Hold a guide wheel's pin in the back of a pool robot's side cover. The pin, 3 mm across and 16 mm long, lies in two slots that are open to the inside.

Datum: the pin's middle. Y runs along the pin, X along the robot toward its nearer end, and depth goes inward.
- Guide wheel: 28 mm across, 10 mm wide, turning freely.
- The cheeks with the slots start 5.6 mm to either side in Y and end flush with the pin, at 1.5 mm depth.
- Two bosses at Y = ±20 mm end at 6.5 mm depth, with pilot holes for 2.9 mm thread-forming screws.
- A track wheel turns round a centre at X = −37 mm. Its hollow side leaves a free circle of 51 mm radius. Its hub cap, 37 mm across, begins at 10.5 mm depth.

The guide wheel can push inward with 100 N. Wet, salted, 400,000 a year.

The track wheel's hollow decides the outline. A frame closed round the guide wheel would reach 55 mm from the track wheel's centre and foul its 51 mm circle. So the keeper is a fork, open on that side, and its furthest point stays at 49 mm.

It is a flat plate 3 mm thick with an opening for the wheel, 11 mm wide and 21.7 mm long to its open end. Two pads, 5 mm high, reach from the bosses' level to the pin and bear on it just outside the wheel. The plate ends 1 mm short of the hub cap.

Each pad takes 50 N, 13 mm from its screw. That makes 655 N mm on 10.7 × 3 mm beside the screw hole, or 41 MPa. Plain plastics would creep under that in time, so I choose PBT with 30 % glass, which also hardly swells in water.

Everything rises straight from the plate, so the injection mould needs no slides. Two 2.9 mm screws hold the fork.

The part in CadQuery (millimetres):

```python
"""Pin keeper. z = 0 is the plate's face on the bosses, 6.5 mm inward of the pin's middle; z points outward, to the pin."""

import cadquery as cq

FINE_DRAFT = 0.6  # for the pads
SMALL = 2.9
GUIDE_D = 28
GUIDE_WIDTH = 10
KEEPER_SCREWS, KEEPER_DROP, KEEPER_PLATE = [(0, -20), (0, 20)], 5, 3


def rib(x0, x1, y0, y1, root, tip):
    return (
        cq.Workplane("XY", origin=((x0 + x1) / 2, (y0 + y1) / 2, root))
        .rect(abs(x1 - x0), abs(y1 - y0))
        .extrude(tip - root, taper=FINE_DRAFT)
    )


window = (
    cq.Workplane("XY")
    .rect(GUIDE_D + 1.4, GUIDE_WIDTH + 1)
    .extrude(-KEEPER_PLATE)
    .edges("|Z")
    .fillet(1)
)
screw_holes = (
    cq.Workplane("XY")
    .pushPoints(KEEPER_SCREWS)
    .circle(SMALL / 2 + 0.2)
    .extrude(-KEEPER_PLATE)
)

keeper = (
    cq.Workplane("XY", origin=(-5.5, 0, 0))
    .rect(GUIDE_D - 3, GUIDE_WIDTH + 12)
    .extrude(-KEEPER_PLATE)
    .edges("|Z and <X")
    .fillet(3)
    .union(cq.Workplane("XY").slot2D(2 * KEEPER_SCREWS[1][1] + 14, 14, 90).extrude(-KEEPER_PLATE))
    .cut(window)
    .cut(screw_holes)
)
for y in (1, -1):
    keeper = keeper.union(rib(-3, 3, y * (GUIDE_WIDTH / 2 + 0.8), y * (GUIDE_WIDTH / 2 + 3), -0.5, KEEPER_DROP))

result = keeper
```
